This part holds the row of 24 fibre adapters in a 19-inch rack frame, and takes the push of every plug.

Datum: the floor's upper face, at mid-width, below the panel's front face.
- Adapters: finished openings 13.0 to 13.3 mm high and 9.5 to 9.8 wide; two thread-forming M2 screws, 18 mm apart vertically.
- End supports behind the panel, with M3 threads at x ±204.5, 19 mm up; bought M3 x 5 pan screws.
- Floor, 1 mm thick: one countersunk M3 x 5 from below, 8 mm behind the front face at mid-width. Its 90 degree head is 5.5 mm across and stands 0.25 mm through the floor.
- Side walls 428 mm apart; a sliding cover passes 38.6 mm up.
- 40 N on any adapter may move it 0.5 mm.
- 3,000 a year, indoors.

Stiffness across 409 mm and one row of accurate holes settle this part. It is a shallow channel of 1.5 mm steel DC01, punched on a turret, folded and powder coated.

The ports stand upright at a pitch of 16 mm, which leaves 6.2 mm bridges and a row 377.8 mm long. One punch cuts them all at 13.2 by 9.8 mm; a 0.07 mm coat on each edge brings them to 13.06 by 9.66. The M2 pilots are 1.8 mm.

Held only at its ends, the channel would give about 0.47 mm under 40 N at the middle, before the bridges flex. So its foot is screwed to the floor there. The foot is 12 mm deep, to take a tapped M3 collar, 2.8 mm long in all, and the top flange 7 mm. The collar's mouth is countersunk to clear the screw's cone.

The floor screw fixes the panel's place, so slots of 8 by 4 mm at the ends let the support screws lie 1 mm off either way. At 37 mm high, it clears the cover by 1.6 mm.

CAD program (CadQuery, mm):

```python
"""Adapter panel. About the middle of its front face."""

import cadquery as cq

T = 1
PANEL_T = 1.5
M3 = 3
M2_PILOT = 1.8
SUNK_MOUTH = 3.9
PANEL_W = 424
PANEL_H = 37
PANEL_Z = T + PANEL_H / 2
PANEL_FLANGE, PANEL_FOOT = 7, 12
FOOT_SCREW, PANEL_COLLAR = 8, 1.3  # behind the face, a screw through the floor takes the push of the plugs at mid-span
PORTS, PORT_PITCH, PORT, PORT_SCREWS = 24, 16, (9.8, 13.2), 18
PANEL_SLOT = (8, 4)
PANEL_SLOT_X = 206
BRACKET_Z = 20

edge = PANEL_H / 2
panel = (
    cq.Workplane("YZ")
    .polyline([
        (PANEL_FLANGE, edge),
        (0, edge),
        (0, -edge),
        (PANEL_FOOT, -edge),
        (PANEL_FOOT, -edge + PANEL_T),
        (PANEL_T, -edge + PANEL_T),
        (PANEL_T, edge - PANEL_T),
        (PANEL_FLANGE, edge - PANEL_T),
    ])
    .close()
    .extrude(PANEL_W / 2, both=True)
    # the bends, inside and outside
    .edges("|X").edges("<<Y[-2]").fillet(PANEL_T)
    .edges("|X").edges("<Y").fillet(2 * PANEL_T)
)

openings = (
    cq.Workplane("XZ")
    .rarray(PORT_PITCH, 1, PORTS, 1)
    .rect(*PORT)
    .rarray(PORT_PITCH, PORT_SCREWS, PORTS, 2)
    .circle(M2_PILOT / 2)
    .pushPoints([(x, BRACKET_Z - PANEL_Z) for x in (-PANEL_SLOT_X, PANEL_SLOT_X)])
    .slot2D(*PANEL_SLOT)
    .extrude(-PANEL_T)
)
panel = panel.cut(openings)

# a tapped collar
collar = (
    cq.Workplane("XY", origin=(0, FOOT_SCREW, -PANEL_H / 2))
    .circle((M3 + PANEL_T) / 2)
    .extrude(PANEL_T + PANEL_COLLAR)
)
panel = (
    panel.union(collar)
    .faces("<Z")
    .workplane(origin=(0, FOOT_SCREW, -PANEL_H / 2))
    .cskHole(M3, SUNK_MOUTH, 90, depth=PANEL_T + PANEL_COLLAR)
)

result = panel
```
